The user of our window cleaning robot pulls off a round cloth with its carrier, washes the cloth and pushes the carrier back on, by feel and without tools. Design that carrier. We need 100,000 a year.

Take the cloth's back as height 0, counting away from the glass. The cloth fits a disc of 137 mm with a 7 mm high edge, and its elastic hem then closes inward to about 117 mm.

The carrier goes on a wheel of 116 mm diameter. The wheel's rim is 1.8 mm thick and starts at height 1.8 with a lead-in, and its upper edge is at 12.6. Inside the rim, 24 evenly spaced radial ribs, 1.1 mm wide at the foot, come down to height 0.1 and reach out to radius 55.4. The wheel turns the cloth with up to 2 N m, either way. The robot's belly is at 16.8, and the wheel tilts by up to 2.5°. Water and mild detergent.

It has to snap on and off for years in wet use, so I mould it in PP, which bends without cracking and shrugs off detergent.

Six tabs, each about 8 mm wide between two slits, hook 0.67 mm over the wheel's upper edge. They spring about 0.75 mm on the way. With a 1.75 mm root and 10.4 mm of length the strain is 1.5 x 1.75 x 0.75 / 10.4² = 1.8%, which PP stands.

The torque doesn't rest on the hooks. Twenty-four teeth stand between the wheel's ribs, with 1.6 mm slots for them: 2 N m at radius 54.7 is 37 N, shared by all. The teeth are gabled, 5.5 mm high, so whatever way the user offers up the carrier, the slopes turn it until the ribs drop in.

The outer rim is 137 mm across and 7 mm high, rounded by 3 mm where the cloth bends. The collar ends at 14.0, which leaves 2.8 mm under the belly for the tilt. At radius 59.8 a tilt of 2.5° lifts the collar's edge by 59.8 x sin 2.5° = 2.6 mm, so 0.2 mm stays free. A collar that ended at 14.6 would have 2.2 mm, 0.4 mm too little, and rub on the belly.

The part in CadQuery (millimetres):

```python
"""Cleaning ring. Carries the cloth. Its gabled teeth turn it until the wheel's ribs drop between them, and six springy tabs hook over the wheel's edge.
Z points away from the glass; the cloth's back, height 0 in the brief, is at Z = 6."""

import math
import cadquery as cq

THIN = 1.8
PILE = 6
RING_R, RING_RIM, RING_TOP, TABS, TAB_ANGLE, RING_GABLE = 68.5, 13, 20, 6, 10, 5.5
WHEEL_R = 58
WHEEL_EDGE = 18.6
WHEEL_RIBS = 24


def turned(*corners, angle=360):
    """A body of revolution about Z, from corners (radius, z, edge radius)."""
    points = [c[:2] for c in corners]
    profile = cq.Sketch().polygon(points + points[:1])
    for corner in corners:
        if len(corner) > 2:
            x, z, r = corner
            profile = profile.reset().vertices(cq.selectors.NearestToPointSelector((x, z, 0))).fillet(r)
    return cq.Workplane("XZ").placeSketch(profile.reset()).revolve(angle, (0, 0, 0), (0, 1, 0))


bore, seat, hook, teeth = WHEEL_R + 0.2, PILE + THIN, WHEEL_R - 0.67, WHEEL_R - 3.3
half, ridge = teeth * math.pi / WHEEL_RIBS + 0.5, seat + RING_GABLE + 0.4

ring = turned(
    (WHEEL_R - 5.5, PILE), (RING_R, PILE, 3), (RING_R - 0.1, RING_RIM, 0.7), (RING_R - 1.7, RING_RIM, 0.7), (RING_R - THIN, seat, 1.2),
    (bore + 1.75, seat, 0.5), (bore + 1.55, RING_TOP), (bore + 0.13, RING_TOP), (bore, seat), (teeth + 0.9, seat), (teeth + 0.8, ridge),
    (teeth - 0.8, ridge), (teeth - 0.9, seat), (WHEEL_R - 5.5, seat),
)

# Springy tabs: a hook on the wall, with a drafted slot at each end
tab = turned(
    (bore + 0.5, WHEEL_EDGE - 0.4), (bore + 0.5, RING_TOP), (bore + 0.13, RING_TOP), (hook, WHEEL_EDGE + 0.6), (hook, WHEEL_EDGE + 0.3),
    angle=TAB_ANGLE,
)
slot = (
    cq.Workplane("XY", origin=(0, 0, RING_TOP))
    .center((hook - 0.5 + bore + 3) / 2, 0)
    .rect(bore + 3 - (hook - 0.5), 2)
    .extrude(seat + 1 - RING_TOP, taper=0.7)
)
for i in range(TABS):
    ring = ring.union(tab.rotate((0, 0, 0), (0, 0, 1), i * 360 / TABS))
for i in range(TABS):
    for a in (0, TAB_ANGLE):
        ring = ring.cut(slot.rotate((0, 0, 0), (0, 0, 1), i * 360 / TABS + a))

# Gaps for the wheel's ribs, which leave the gabled teeth
gap = (
    cq.Workplane("YZ")
    .workplane(offset=teeth - 4)
    .polyline([(-0.8, PILE), (0.8, PILE), (0.8, seat), (half, ridge), (-half, ridge), (-0.8, seat)])
    .close()
    .extrude(5.1)
)
for i in range(WHEEL_RIBS):
    ring = ring.cut(gap.rotate((0, 0, 0), (0, 0, 1), i * 360 / WHEEL_RIBS))

result = ring
```
